Design the bed under the moving table of a desktop soldering robot; 300 a year.

Datum: z = 0 on top of two steel cross members, x = 0 on the belt's centre, y = 0 at the front end of the rails. The cross members are 60 mm wide, centred at y = 32 and 368, with M5 threads at x = ±46, 18 mm either side of their centres. Each has a 5 mm dowel at x = 46.

Two 12 mm rails, 400 long, lie at x = ±24 with their undersides at z = 29 and M3 screws every 25 mm. They must stay parallel. Between them runs a belt loop 15 mm wide, its lowest face at z = 4.6, with a clamp 27 mm wide on the upper run. Brackets and stops bolt to both ends with M4 at x = ±35.5, z = 7 and 23.

Deck plates come in from both sides to x = ±45, undersides at z = 45, and need support there. Solder and clippings must not reach the electronics outside x = ±54. The laden table weighs 6 kg.

Everything here runs straight from end to end, so one extruded 6063 section can carry rails, belt and deck. It is sawn to 400 mm and only the precise faces are milled.

The middle is a channel 29 mm wide, 1 mm clear of the clamp on each side, with a 3.5 mm floor under the belt. Each rail lies on a milled seat against a shoulder 1.5 mm high, which sets it parallel. A void under each seat saves metal and leaves 7 mm to tap for the M3 screws. The outer walls are 9 mm thick, so the M4 end threads fit in them.

Spanning 336 mm between cross members, the two side boxes sag 60 x 336³ / (48 x 69,000 x 92,000) = 0.007 mm under the laden table.

Feet 5 mm thick take the M5 screws. Walls 3 mm thick rise from them to z = 45, carry the deck and fence off the electronics. One dowel enters a round hole, the other a slot pointing at it, so their spacing may vary.

The model, in build123d:

```python
"""Y bed, drawn in the whole machine's coordinates: the datum above lies at x = 0, y = 40, z = 38."""

from functools import cache
from math import ceil, radians, tan
from build123d import *

RIGHT = (1, 0, 0)
BACK = (0, 1, 0)
FRONT = (0, -1, 0)
UP = (0, 0, 1)
BOTH, CUT = (-1, 1), Mode.SUBTRACT
PITCH = {2.5: 0.45, 3: 0.5, 4: 0.7, 5: 0.8, 6: 1, 8: 1.25}
CLEARANCE = {2.5: 2.9, 3: 3.4, 4: 4.5, 5: 5.5, 6: 6.6, 8: 9}
COUNTERBORE = {3: 6, 4: 8, 5: 9.5, 6: 11}
CAP_HEAD = {3: (5.5, 2.5), 4: (7, 3), 5: (8.5, 4), 6: (10, 5)}  # ISO 4762: diameter, key
BUTTON_HEAD = {2.5: (4.7, 1.4, 1.5), 3: (5.7, 1.65, 2), 4: (7.6, 2.2, 2.5), 5: (9.5, 2.75, 3), 6: (10.5, 3.3, 4)}  # ISO 7380: diameter, height, key
THUMB_HEAD, THUMB_HIGH = {3: 9, 4: 13.5}, 4  # knurled
LEAD_IN = 0.4
DOWEL = 5
FRAME_DOWEL = 16
DOWEL_SLOT = (6, DOWEL + 0.02)  # takes the second dowel of a pair, and points at the first
RAIL_WIDE = 12
RAIL_PITCH = 25
RAIL_GRIP = 3.5
Y_RAIL_LONG = 400
SHOULDER = 1.5
WASHER = 0.8
BELT_OFF = 19.5
MOUNT_THICK = 5
DECK_Z = 86
PLATE = 3
LEDGE_Z = 28
CROSS_Y = (72, 408)
CROSS_THICK = 10
BED_Y, BED_Z, BED_HALF, BED_FOOT, CHANNEL, Y_RAIL_X = (40, 440), (LEDGE_Z + CROSS_THICK, 67), 40, 52, BELT_OFF - MOUNT_THICK, 24
Y_MIDDLE = sum(BED_Y) / 2
TROUGH_X = (BED_FOOT - 1, BED_FOOT + 2)  # walls that carry the deck, and keep solder and clippings from the electrics
BED_END_X, BED_END_Z = 35.5, (45, 61)  # threads in the bed's ends
BASE = Location()
Y_STOPS = {"Front": Pos(-BED_END_X, BED_Y[0], 0), "Rear": Pos(-BED_END_X, BED_Y[1], 0) * Rot(0, 0, 180)}


def facing(at, way, x_dir=None):
    """A place whose z points along way."""
    return Plane(origin=at, z_dir=way, x_dir=x_dir).location


def spot(frame, point):
    return tuple((frame * Pos(*point)).position)


def heading(frame, way):
    return tuple(Vector(spot(frame, way)) - frame.position)


def about(half, middle=0):
    return middle - half, middle + half


def square(wide, long=None, at=(0, 0)):
    return [(at[0] + i * wide / 2, at[1] + j * (long or wide) / 2) for i in BOTH for j in BOTH]


def row(pitch, count, middle=0):
    return [middle + pitch * (k - (count - 1) / 2) for k in range(count)]


def outline(corners):
    """A sketch through corners (u, v) or (u, v, fillet radius)."""
    with BuildSketch() as sketch:
        Polygon(*[c[:2] for c in corners], align=None)
        for u, v, radius in (c for c in corners if len(c) == 3):
            fillet(sketch.vertices().sort_by_distance((u, v, 0))[0], radius)
    return sketch.sketch


def oblong(u, v, radius=0):
    return outline([(a, b, radius) if radius else (a, b) for a, b in ((u[0], v[0]), (u[1], v[0]), (u[1], v[1]), (u[0], v[1]))])


def slots(places, long, wide, angle=0):
    with BuildSketch() as sketch:
        with Locations(*places):
            SlotOverall(long, wide, rotation=angle)
    return sketch.sketch


def prism(axis, span, sketch, mode=Mode.ADD):
    """Extrudes a sketch over span: along X it is drawn in (y, z), along Y in (x, z), along Z in (x, y)."""
    plane, way = {"X": (Plane.YZ, RIGHT), "Y": (Plane.XZ, BACK), "Z": (Plane.XY, UP)}[axis]
    extrude(Pos(Vector(way) * min(span)) * (plane * sketch), max(span) - min(span), dir=way, mode=mode)


def rod(d, places, way, long, mode=Mode.ADD):
    with Locations(*[facing(p, way) for p in places]):
        Cylinder(d / 2, long, align=(Align.CENTER, Align.CENTER, Align.MIN), mode=mode)


def turned(steps, mode=Mode.ADD):
    """Revolves a profile of (diameter, z) about Z."""
    profile = [(0, steps[0][1]), *((d / 2, z) for d, z in steps), (0, steps[-1][1])]
    revolve(Plane.XZ * outline(profile), Axis.Z, mode=mode)


def barrel(d, z, edge=LEAD_IN):
    """A profile of one diameter, chamfered at both ends."""
    return [(d - 2 * edge, z[0]), (d, z[0] + edge), (d, z[1] - edge), (d - 2 * edge, z[1])]


def cone(d, places, way, angle=90):
    with Locations(*[facing(p, way) for p in places]):
        Cone(d / 2, 0, d / 2 / tan(radians(angle / 2)), align=(Align.CENTER, Align.CENTER, Align.MIN), mode=CUT)


def hole(d, places, way, deep, lead_in=0):
    rod(d, places, way, deep, CUT)
    if lead_in:
        cone(d + 2 * lead_in, places, way)


class Screws:
    """A pattern of like screws: heads bear at points and look along way, grip is what they clamp, frame is their unit's place."""

    def __init__(self, name, kind, d, long, grip, way, points, frame=BASE, finish="stainless steel"):
        self.name, self.kind, self.d, self.long, self.grip, self.frame, self.finish = name, kind, d, long, grip, frame, finish
        self.way, self.points = Vector(way), [Vector(p) for p in points]
        self.names = [f"{name}-{k + 1}" for k in range(len(points))]

    def under(self, depth):
        return [p - self.way * depth for p in self.points]

    def copies(self):
        screw = make_screw(self.kind, self.d, self.long)
        return [self.frame * facing(p, self.way) * screw for p in self.points]

    def nuts(self, nut, sheet):
        return [self.frame * facing(p, -self.way) * nut for p in self.under(self.grip + sheet)]

    def washers(self, washer, depth):
        return [self.frame * facing(p, self.way) * washer for p in self.under(depth)]

    def step(self):
        return {"put": self.names, "from": heading(self.frame, self.way), "travel": self.long + 2}


class Dowels:
    """A pattern of the frame's dowels: each is pressed held deep under its point, and stands out along way."""

    def __init__(self, name, way, points, frame=BASE, held=FRAME_DOWEL / 2):
        self.name, self.way, self.points, self.frame, self.held = name, Vector(way), [Vector(p) for p in points], frame, held
        self.names = [f"{name}-{k + 1}" for k in range(len(points))]

    def copies(self):
        dowel = round_part(barrel(DOWEL, (0, FRAME_DOWEL)))
        return [self.frame * facing(p - self.way * self.held, self.way) * dowel for p in self.points]


def clear(*patterns, sunk=0):
    """Clearance holes, counterbored by sunk; countersunk screws get their cone."""
    for s in patterns:
        hole(CLEARANCE[s.d], s.points, -s.way, s.grip)
        if s.kind == "ISO10642":
            cone(2.24 * s.d, s.points, -s.way)
        if sunk:
            hole(COUNTERBORE[s.d], s.points, s.way, sunk)


def dowel_slot(at, other, way, deep):
    """Its flanks keep a piece from turning about the other dowel; its length takes up the scatter of their distance."""
    mouth, (long, wide) = Plane(origin=at, x_dir=Vector(other) - Vector(at), z_dir=way), DOWEL_SLOT
    extrude(mouth * slots([(0, 0)], long, wide), deep, mode=CUT)
    extrude(mouth * slots([(0, 0)], long + 2 * LEAD_IN, wide + 2 * LEAD_IN), 2 * LEAD_IN, taper=45, mode=CUT)


def dowel_pair(first, second, way, thick):
    """A reamed hole and a slot through a wall."""
    hole(DOWEL, [first], way, thick, LEAD_IN)
    dowel_slot(second, first, way, thick)


def tapped(*patterns, through=0):
    """Tapped holes: through a wall of that thickness, or blind with two pitches to spare and a deeper drill."""
    for s in patterns:
        pitch = PITCH[s.d]
        thread = through or ceil(2 * (s.long - s.grip + 2 * pitch)) / 2
        hole(s.d, s.under(s.grip), -s.way, thread)
        if not through:
            drilled = thread + ceil(4 * pitch) / 2
            hole(s.d - pitch, s.under(s.grip), -s.way, drilled)
            cone(s.d - pitch, s.under(s.grip + drilled), -s.way, 140)


CAP = "ISO4762"
BUTTON = "ISO7380"
SUNK = "ISO10642"
THUMB = "knurled thumb screw"
BED_DOWELS = Dowels("Bed dowel", UP, [((BED_HALF + BED_FOOT) / 2, y, BED_Z[0]) for y in CROSS_Y], held=CROSS_THICK)
BED_SCREWS = Screws("Bed screw", CAP, 5, 14, 5, UP, [(x, y, BED_Z[0] + 5) for c in CROSS_Y for x, y in square(BED_HALF + BED_FOOT, 36, (0, c))])
Y_RAIL_SCREWS = Screws("Y rail screw", CAP, 3, 10, RAIL_GRIP, UP, [(s * Y_RAIL_X, y, BED_Z[1] + RAIL_GRIP) for s in BOTH for y in row(RAIL_PITCH, Y_RAIL_LONG // RAIL_PITCH, Y_MIDDLE)])
IDLER_BRACKET_SCREWS = Screws("Idler bracket screw", CAP, 4, 12, 3.8, FRONT, [(BED_END_X, BED_Y[0] - 3.8, z) for z in BED_END_Z])
MOTOR_BRACKET_SCREWS = Screws("Motor bracket screw", CAP, 4, 12, 3.8, BACK, [(p.X, BED_Y[1] + 3.8, p.Z) for p in IDLER_BRACKET_SCREWS.points])
Y_STOP_SCREWS = {end: Screws(f"{end} stop screw", CAP, 4, 16, 8.8, FRONT, [(0, -8.8, z) for z in BED_END_Z], at) for end, at in Y_STOPS.items()}


def seen_from(frame, screws):
    """The same pattern in another unit's coordinates."""
    move = frame.inverse() * screws.frame
    return Screws(screws.name, screws.kind, screws.d, screws.long, screws.grip, heading(move, screws.way), [spot(move, p) for p in screws.points], frame)


def bed_section(spare=0):
    """spare is left on the rail seats for milling."""
    (low, seat), (inner, outer), top, edge = BED_Z, TROUGH_X, DECK_Z - PLATE, Y_RAIL_X + RAIL_WIDE / 2
    step = [] if spare else [(edge, seat + SHOULDER), (edge, seat)]
    half = [(outer, low), (outer, top), (inner, top), (inner, low + 5), (BED_HALF, low + 5), (BED_HALF, seat + SHOULDER), *step, (CHANNEL, seat + spare), (CHANNEL, low + 3.5)]
    with BuildSketch() as section:
        add(outline(half + [(-x, z) for x, z in half[::-1]]))
        for s in BOTH:
            add(oblong(about(6, s * 25), (BED_Z[0] + 4.5, BED_Z[1] - 7), 1), mode=CUT)
    return section.sketch


def ring(bore, d, high):
    with BuildPart() as part:
        rod(d, [(0, 0, 0)], UP, high)
        hole(bore, [(0, 0, 0)], UP, high)
    return part.part


def hexagon(across, z, mode=Mode.ADD):
    with BuildSketch() as sketch:
        RegularPolygon(across / 2, 6, major_radius=False)
    prism("Z", z, sketch.sketch, mode)


@cache
def make_screw(kind, d, long):
    shank = [(0.76 * d, -long), (d, 0.12 * d - long)]
    with BuildPart() as part:
        if kind == CAP:
            head, key = CAP_HEAD[d]
            turned([*shank, (d, 0), (head, 0), (head, 0.9 * d), (0.9 * head, d)])
            hexagon(key, (0.45 * d, d), CUT)
        elif kind == BUTTON:
            head, high, key = BUTTON_HEAD[d]
            turned([*shank, (d, 0), (head, 0), (head, 0.15 * high), (0.85 * head, 0.55 * high), (0.5 * head, high)])
            hexagon(key, (0.35 * high, high), CUT)
        elif kind == SUNK:
            turned([*shank, (d, -0.62 * d), (2.24 * d, 0)])
            hexagon(BUTTON_HEAD[d][2], (-0.44 * d, 0), CUT)
        elif kind == THUMB:
            head = THUMB_HEAD[d]
            turned([*shank, (d, 0), *barrel(head, (0, THUMB_HIGH))])
            hole(0.7, [at.position for at in PolarLocations(head / 2, 18)], UP, THUMB_HIGH)
        else:
            turned([*shank, (d, 0)])
            hexagon(d / 2, (-0.39 * long, 0), CUT)
    return part.part


def round_part(steps, bore=0):
    with BuildPart() as part:
        turned(steps)
        if bore:
            hole(bore, [(0, 0, steps[0][1])], UP, steps[-1][1] - steps[0][1])
    return part.part


dowel = round_part(barrel(DOWEL, (0, 18)))
washer = ring(4.3, 9, WASHER)

with BuildPart() as part:
    prism("Y", BED_Y, bed_section())
    clear(BED_SCREWS)
    dowel_pair(*BED_DOWELS.points, UP, BED_SCREWS.grip)
    tapped(Y_RAIL_SCREWS, through=7)
    tapped(IDLER_BRACKET_SCREWS, MOTOR_BRACKET_SCREWS, *(seen_from(BASE, s) for s in Y_STOP_SCREWS.values()))

result = part.part
```
